The blades of a rotary mower swing freely, so that they give way to stones. This part is the pivot of one blade. Heights are from the underside of the rotating carrier.

- Carrier: 6 mm steel with a reamed 14 mm hole, 155 mm from the shaft.
- Blade: 4 mm thick at the pivot, with a 22.25 mm hole, lying under the carrier. It must swing right round.
- An M10 countersunk screw comes from below, with a nut on top of the carrier.
- Nothing may hang lower than the cutting edges, 8.4 mm down.
- A blade weighs 0.20 kg, with its centre of mass 207 mm from the shaft, at 3,000 rpm.
- Sand, wet grass and hard strikes; blades are changed by hirers' depots.
- 800 yearly.

At 314 rad/s the blade pulls with 0.20 × 314² × 0.207 = 4.1 kN, always on the same side of its pivot, with sand in the gap. A plain screw would wear through. I turn a stepped bush from 42CrMo4, harden it to 40 HRC and black it.

The journal is 22 mm across and 4.4 mm long. The blade keeps 0.4 mm of play however tight the screw is, and the pressure is 4,100 / (22 × 4) = 47 MPa. A 34 mm head, 4 mm thick, carries the blade from below. It ends exactly at the edges' level, and the screw is sunk into it.

On top, a 13.92 mm spigot centres the bush in the carrier. It is 5 mm high, 1 mm less than the carrier, so the nut clamps the journal's shoulder against the plate. Its ring of 70 mm² could take the whole pull in shear at 59 MPa.

The model, in CadQuery:

```python
"""Blade bush."""

import cadquery as cq

PLATE = 6
BLADE_Z = 138
BLADE_T = 4
BLADE_STEP = 4
JOURNAL_D, BLADE_PLAY, BUSH_SPIGOT = 22, 0.4, 14  # a blade's pivot
CARRIER_Z = BLADE_Z + BLADE_STEP + BLADE_T + BLADE_PLAY

SPIGOT_R = BUSH_SPIGOT / 2 - 0.04
BUSH_HEAD = -BLADE_T - BLADE_PLAY
BUSH_FOOT = BLADE_Z - CARRIER_Z
BLADE_BUSH = [(SPIGOT_R - 0.5, PLATE - 1), (SPIGOT_R, PLATE - 1.5), (SPIGOT_R, 0), (JOURNAL_D / 2, 0), (JOURNAL_D / 2, BUSH_HEAD), (17, BUSH_HEAD), (17, BUSH_FOOT + 1), (16, BUSH_FOOT),
              (11.3, BUSH_FOOT), (5.1, BUSH_FOOT + 6.2), (5.1, PLATE - 1)]

result = cq.Workplane("XZ").polyline(BLADE_BUSH).close().revolve(360, (0, 0, 0), (0, 1, 0))
```
